Please design the body that clamps a flow switch over a hole in a sprinkler pipe and carries its mechanism. Heights are from the pipe's axis.

- Pipe: 88.9 mm ±1%, 50.8 mm hole at the crown.
- U-bolt: 12 mm legs 103 mm apart, reaching at least 61 mm high; M12 nuts, 10.8 mm tall, pull 11.25 kN each.
- Pipe gasket: 3 × 3 mm ring, 49.4 mm bore, to be squeezed about a quarter.
- Liner: 50 mm flange following the pipe, top at radius 46.75. Its tube is 14.3 mm across at height 69.8, widens downward by 2° a side, and snaps over an edge there.
- Stem seal: 18 mm rim, 4 mm thick, to be held at 3.2 mm under a 19.8 × 1 mm retainer.
- Base: underside at 74.0 on a gasket pressed to 0.4 mm; four M5 × 16 screws on a 35 mm square, reaching 12.2 mm below it.

Water at 31 bar reaches the seals. Show the flow direction. 30,000 a year.

The body needs a pipe seat, two loaded ears and a precise seal seat. At this volume I die cast it in A380, then face the neck, mill the seat and tap the bosses in one set-up.

The arch bears only on lands 47 to 49° from the crown, and is relieved by 0.25 mm between them, so it sits on any pipe in the range. A 2.3 mm recess squeezes the gasket by 23%.

The seal seat is 20 mm across and 3.8 mm deep: 3.8 + 0.4 − 1 leaves the 3.2 mm asked for, with room for the rim to bulge. Its 2.2 mm wall sees about 14 MPa at 31 bar (3.1 × 10 / 2.2).

Gussets 9.5 mm wide tie the ears to the neck, over an 11 mm rib left between the cored pockets. Cores keep the sections thin, since thick ones would be porous. The notches are expected to yield slightly, so the nuts' load is a limit. Raised arrows show the flow.

The part in FreeCAD (millimetres):

```python
"""Saddle."""

import FreeCAD as App
import Part
from FreeCAD import Vector
from math import cos, degrees, radians, sin, sqrt, tan

PIPE_D = 88.9
LEG_X = 51.5
EAR_X, EAR_R, EAR_Z, DECK_Z, DECK_ROUND = 55, 11, 30.5, 49, 1.5
HORN_TIP, HORN_ROOT = (41.5, 18), 58
NECK_R, NECK_Z, BOSS_D, BOSS_GRID = 21, 73.6, 11, 35
GUSSET_W, GUSSET_FOOT, GUSSET_TOP, GUSSET_ROOT = 9.5, 40.5, 24.5, 3
ARROW_X, ARROW_Y, ARROW_W, ARROW_H = 32, (-7, -13, -18), 6.5, 0.8  # tail, barbs and tip of the flow arrows
WAIST_R = 31
LAND, RELIEF = (47, 49), 0.25  # the arch bears only between these angles from the crown, where the nuts bend it least
GROOVE_R = 29.5
GROOVE_DEPTH = 2.3
EAR_WALL, EAR_RIB, DECK_T, HORN_T, BELLY_Z, EAR_HOLE, BOSS_TAP = 5, 11, 6, 7, 26.5, 13, 14
NECK_WALL, SEAT_WALL, POCKET_Z = 2.8, 2.2, 54
NECK_CORE, RIB_CORE = (21.5, 5, 53), (34.3, 3.8, 47.5)  # core pins: distance from the axis, diameter and top
THROAT_D, SEAT_D, SEAT_DEPTH = 14.4, 20, 3.8  # bore for the liner and the stem seal
ROOT_R = 0.5
SIDES, CENTRE = (-1, 1), [Vector(0, 0, 0)]
SEAT_R = PIPE_D / 2
THROAT_Z = NECK_Z - SEAT_DEPTH
LEGS = [Vector(s * LEG_X, 0, 0) for s in SIDES]
BOSSES = [Vector(x * BOSS_GRID / 2, y * BOSS_GRID / 2, 0) for x in SIDES for y in SIDES]


def polar(angle, x, y):
    """The point (x, y) turned about the origin."""
    a = radians(angle)
    return Vector(x * cos(a) - y * sin(a), x * sin(a) + y * cos(a), 0)


def radius_arc(start, end, radius, normal=Vector(0, 0, 1)):
    """An arc that bows to the left of its chord, or to the right if the radius is negative."""
    chord = end - start
    sag = abs(radius) - sqrt(radius**2 - chord.Length**2 / 4)
    bow = normal.cross(chord).normalize() * (sag if radius > 0 else -sag)
    return Part.Arc(start, (start + end) * 0.5 + bow, end).toShape()


def turned(*points):
    """A revolve about z of the outline through (radius, z) points."""
    outline = [Vector(r, 0, z) for r, z in points]
    return Part.Face(Part.makePolygon(outline + outline[:1])).revolve(Vector(0, 0, 0), Vector(0, 0, 1), 360)


def posts(places, d, start, end, draft=0):
    """Round posts or holes of diameter d at the height end, which widen toward start by their draft."""
    foot = d / 2 + abs(end - start) * tan(radians(draft))
    post = turned((0, start), (foot, start), (d / 2, end), (0, end))
    return [post.translated(place) for place in places]


def tapped(places, top, d, pitch, depth):
    """Blind tapped holes, drilled two pitches deeper than the thread."""
    return posts(places, d, top, top - depth) + posts(places, d - pitch, top, top - depth - 2 * pitch)


def level_edges(part, z):
    """The edges at this height."""
    return [edge for edge in part.Edges if abs(edge.CenterOfMass.z - z) < 0.01]


def roots(part, z):
    """The edges where bosses and ribs rise from the level faces at this height."""
    faces = [face for face in part.Faces if face.BoundBox.ZLength < 0.01 and abs(face.CenterOfMass.z - z) < 0.01]
    return [
        edge for face in faces for wire in face.Wires if not wire.isSame(face.OuterWire) for edge in wire.Edges
    ]


def pipe_ring(inner, outer, low, high, draft=0):
    """A ring round the pipe's hole that follows the pipe, from low to high above its surface; its rim widens downward by the draft."""
    below, above = [
        Part.makeCylinder(SEAT_R + h, 4 * WAIST_R, Vector(0, 0, -2 * WAIST_R)).rotated(
            Vector(0, 0, 0), Vector(1, 0, 0), 90
        )
        for h in (low, high)
    ]
    ring = turned((inner, 0), (outer + DECK_Z * tan(radians(draft)), 0), (outer, DECK_Z), (inner, DECK_Z))
    return ring.common(above).cut(below)


def saddle_plan(inset, z):
    """A circle on the axis and a smaller one out along x on each side, with their tangents, at height z."""
    big, small = WAIST_R - inset, EAR_R - inset
    s = (big - small) / EAR_X
    c = sqrt(1 - s * s)
    bx, by = big * s, big * c
    ex, ey = EAR_X + small * s, small * c
    return Part.Wire(
        [
            Part.makeLine(Vector(bx, -by, z), Vector(ex, -ey, z)),
            Part.Arc(Vector(ex, -ey, z), Vector(EAR_X + small, 0, z), Vector(ex, ey, z)).toShape(),
            Part.makeLine(Vector(ex, ey, z), Vector(bx, by, z)),
            Part.Arc(Vector(bx, by, z), Vector(0, big, z), Vector(-bx, by, z)).toShape(),
            Part.makeLine(Vector(-bx, by, z), Vector(-ex, ey, z)),
            Part.Arc(Vector(-ex, ey, z), Vector(-EAR_X - small, 0, z), Vector(-ex, -ey, z)).toShape(),
            Part.makeLine(Vector(-ex, -ey, z), Vector(-bx, -by, z)),
            Part.Arc(Vector(-bx, -by, z), Vector(0, -big, z), Vector(bx, -by, z)).toShape(),
        ]
    )


def saddle_neck(top):
    """The neck and its four bosses."""
    reach = BOSS_GRID / sqrt(2)
    outlines = []
    for z in (DECK_Z, top):
        inset = (z - DECK_Z) * tan(radians(1))
        root, half, neck_r = 1.5 + inset, BOSS_D / 2 - inset, NECK_R - inset
        y = half + root
        x = sqrt((neck_r + root) ** 2 - y**2)
        k = neck_r / (neck_r + root)
        edges = []
        for angle in (45, 135, 225, 315):
            edges += [
                radius_arc(polar(angle, k * x, -k * y), polar(angle, x, -half), root),
                Part.makeLine(polar(angle, x, -half), polar(angle, reach, -half)),
                Part.Arc(
                    polar(angle, reach, -half), polar(angle, reach + half, 0), polar(angle, reach, half)
                ).toShape(),
                Part.makeLine(polar(angle, reach, half), polar(angle, x, half)),
                radius_arc(polar(angle, x, half), polar(angle, k * x, k * y), root),
                radius_arc(polar(angle, k * x, k * y), polar(angle + 90, k * x, -k * y), -neck_r),
            ]
        outlines.append(Part.Wire(edges).translated(Vector(0, 0, z)))
    return Part.makeLoft(outlines, True, True)


def saddle_gussets(top):
    """Both gussets, blended into a strip of the deck."""
    outlines = []
    for z in (DECK_Z, top):
        x = GUSSET_FOOT - (z - DECK_Z) * (GUSSET_FOOT - GUSSET_TOP) / (NECK_Z - DECK_Z)
        y = GUSSET_W / 2 - (z - DECK_Z) * tan(radians(1.5))
        corners = [Vector(-x, -y, z), Vector(x, -y, z), Vector(x, y, z), Vector(-x, y, z)]
        outlines.append(Part.makePolygon(corners + corners[:1]))
    gussets = Part.makeLoft(outlines, True, True)
    gussets = gussets.makeFillet(1.5, [edge for edge in gussets.Edges if edge.BoundBox.ZLength > 1])
    width = GUSSET_W + 2 * GUSSET_ROOT + 1
    gussets = gussets.fuse(Part.makeBox(2 * LEG_X, width, 1, Vector(-LEG_X, -width / 2, DECK_Z - 1)))
    return gussets.makeFillet(GUSSET_ROOT, roots(gussets, DECK_Z))


def raised(points, height, draft):
    """A low relief on a counterclockwise outline. Its sides lean inward by the draft and meet in cones at the inner corners."""
    inset = height * tan(radians(draft))
    up = Vector(0, 0, height)
    normals = [Vector(0, 0, 1).cross(b - a).normalize() for a, b in zip(points, points[1:] + points[:1])]
    corners = []  # where the top edges before and after each corner end and start
    for i, p in enumerate(points):
        m, n = normals[i - 1], normals[i]
        if m.cross(n).z > 0:
            tip = p + up + (m + n) * (inset / (1 + m.dot(n)))
            corners.append((tip, tip))
        else:
            corners.append((p + up + m * inset, p + up + n * inset))

    faces = [Part.Face(Part.makePolygon(points + points[:1]))]
    rim = []
    for i, p in enumerate(points):
        before = points[i - 1]
        start, (end, after) = corners[i - 1][1], corners[i]
        faces.append(Part.Face(Part.makePolygon([before, p, end, start, before])))
        rim.append(Part.makeLine(start, end))
        if (after - end).Length > 0.001:
            angle = degrees(normals[i - 1].getAngle(normals[i]))
            faces.append(Part.makeLine(p, end).revolve(p, Vector(0, 0, -1), angle))
            rim.append(radius_arc(end, after, inset))
    faces.append(Part.Face(Part.Wire(rim)))
    return Part.makeSolid(Part.makeShell(faces))


def ear_core():
    """The pocket under one quarter of the ears."""
    corner_r = 1.8
    low, high = HORN_TIP[1], DECK_Z - DECK_T

    # centres of the rounded corners
    inner = GROOVE_R + 1.4 + corner_r
    outer = LEG_X - EAR_HOLE / 2 - 1 - corner_r
    rib = EAR_RIB / 2 + corner_r  # this rib leads the nut's load into the gusset
    flank = WAIST_R - EAR_WALL - corner_r
    s = (WAIST_R - EAR_R) / EAR_X
    c = sqrt(1 - s * s)
    out, along, down = Vector(s, c, 0), Vector(c, -s, 0), Vector(0, -1, 0)
    p1 = Vector(sqrt(inner**2 - rib**2), rib, 0)
    p2 = Vector(sqrt(outer**2 - rib**2), rib, 0)
    p3 = out * flank + along * sqrt(outer**2 - flank**2)
    p4 = out * flank + along * sqrt(inner**2 - flank**2)

    outlines = []
    for z in (low, high):
        r = corner_r - (z - low) * tan(radians(2.5))
        a1, a2 = p1 * (1 - r / inner), p1 + down * r
        b1, b2 = p2 + down * r, p2 * (1 + r / outer)
        c1, c2 = p3 * (1 + r / outer), p3 + out * r
        d1, d2 = p4 + out * r, p4 * (1 - r / inner)
        outline = Part.Wire(
            [
                radius_arc(a1, a2, -r),
                Part.makeLine(a2, b1),
                radius_arc(b1, b2, -r),
                radius_arc(b2, c1, -(outer + r)),
                radius_arc(c1, c2, -r),
                Part.makeLine(c2, d1),
                radius_arc(d1, d2, -r),
                radius_arc(d2, a1, inner - r),
            ]
        )
        outlines.append(outline.translated(Vector(0, 0, z)))
    core = Part.makeLoft(outlines, True, True)
    return core.makeFillet(0.6, level_edges(core, high))


def saddle_cores():
    """Pockets under the ears, pins under the gussets and bosses, and the liner's throat. All but the throat are blind."""
    ear = ear_core()  # these open in the arch, since a solid ear would be porous
    ears = [ear, ear.mirror(Vector(0, 0, 0), Vector(1, 0, 0))]
    ears += [core.mirror(Vector(0, 0, 0), Vector(0, 1, 0)) for core in ears]
    rib_places = [Vector(s * RIB_CORE[0], 0, 0) for s in SIDES]
    rib_pins = posts(rib_places, RIB_CORE[1], HORN_TIP[1], RIB_CORE[2], 2.5)
    neck_places = [polar(angle, NECK_CORE[0], 0) for angle in (0, 45, 135, 180, 225, 315)]
    neck_pins = posts(neck_places, NECK_CORE[1], EAR_Z, NECK_CORE[2], 2.5)

    cores = posts(CENTRE, THROAT_D - 2 * (SEAT_DEPTH + 1) * tan(radians(2)), EAR_Z, NECK_Z + 1, 2)
    cores += ears
    for pins, z in ((rib_pins, RIB_CORE[2]), (neck_pins, NECK_CORE[2])):
        cores += [pin.makeFillet(0.6, level_edges(pin, z)) for pin in pins]
    return cores


def saddle_casting(stock=0):
    """The saddle before it is machined, with stock on the neck."""
    top = NECK_Z + stock
    depth = DECK_Z - HORN_TIP[1]
    body = Part.makeLoft(
        [saddle_plan(depth * tan(radians(1.5)), HORN_TIP[1]), saddle_plan(0, DECK_Z)], True, True
    )
    body = body.makeFillet(DECK_ROUND, level_edges(body, DECK_Z))

    # arch and horns
    land = [(SEAT_R * sin(radians(a)), SEAT_R * cos(radians(a))) for a in LAND]
    crown = SEAT_R + RELIEF
    x0, z0 = crown * sin(radians(LAND[0] - 2)), crown * cos(radians(LAND[0] - 2))
    y = 2 * WAIST_R
    outline = [(x0, z0), *land, HORN_TIP, (HORN_ROOT, EAR_Z), (2 * EAR_X, EAR_Z), (2 * EAR_X, top)]
    p = [Vector(x, y, z) for x, z in outline]
    half = [
        Part.makeLine(p[0], p[1]),
        radius_arc(p[1], p[2], SEAT_R, Vector(0, -1, 0)),
        radius_arc(p[2], p[3], SEAT_R, Vector(0, -1, 0)),
        Part.makeLine(p[3], p[4]),
        Part.makeLine(p[4], p[5]),
        Part.makeLine(p[5], p[6]),
    ]
    other_half = [edge.mirror(Vector(0, 0, 0), Vector(1, 0, 0)) for edge in reversed(half)]
    arch = Part.Arc(Vector(-x0, y, z0), Vector(0, y, crown), Vector(x0, y, z0)).toShape()
    lid = Part.makeLine(p[6], Vector(-2 * EAR_X, y, top))
    front = Part.Face(Part.Wire([arch] + half + [lid] + other_half)).extrude(Vector(0, -4 * WAIST_R, 0))
    front = front.makeFillet(2, level_edges(front, HORN_TIP[1]))
    body = body.common(front)
    belly_draft = (BELLY_Z - HORN_TIP[1]) * tan(radians(3))
    belly = Part.makeLoft(
        [saddle_plan(HORN_T, HORN_TIP[1]), saddle_plan(HORN_T + belly_draft, BELLY_Z)], True, True
    )
    body = body.cut(belly)

    # for the liner's flange and the gasket
    recess = pipe_ring(0, GROOVE_R - 0.1, -1, GROOVE_DEPTH, 2)
    recess = recess.makeFillet(ROOT_R, max(recess.Faces, key=lambda face: face.CenterOfMass.z).Edges)
    body = body.cut(recess)

    # neck and its four bosses
    body = body.fuse(saddle_neck(top))
    body = body.makeFillet(1.4, roots(body, DECK_Z))
    body = body.fuse(saddle_gussets(top)).removeSplitter()

    # arrows point downstream
    tail, barb, tip = ARROW_Y
    arrow = [(1.2, tail), (-1.2, tail), (-1.2, barb), (-ARROW_W / 2, barb), (0, tip), (ARROW_W / 2, barb), (1.2, barb)]
    for s in SIDES:
        body = body.fuse(raised([Vector(s * ARROW_X + x, y, DECK_Z) for x, y in arrow], ARROW_H, 15))

    # the neck is cored from its dry top
    inner, outer = SEAT_D / 2 + SEAT_WALL, NECK_R - 0.5 - NECK_WALL
    draft = (top - POCKET_Z) * tan(radians(2))
    pocket = turned((inner + draft, POCKET_Z), (outer - draft, POCKET_Z), (outer, top), (inner, top))
    pocket = pocket.makeFillet(1, level_edges(pocket, POCKET_Z))
    return (
        body.cut(pocket)
        .cut(saddle_cores())
        .cut(posts(LEGS, EAR_HOLE, HORN_TIP[1], DECK_Z, 2))
        .cut(posts(BOSSES, 2.8, top, top - 12, 2.5))
    )


result = (
    saddle_casting()
    .cut(posts(CENTRE, SEAT_D, NECK_Z, THROAT_Z))
    .cut(tapped(BOSSES, NECK_Z, 5, 0.8, BOSS_TAP))
)
Part.show(result)
```
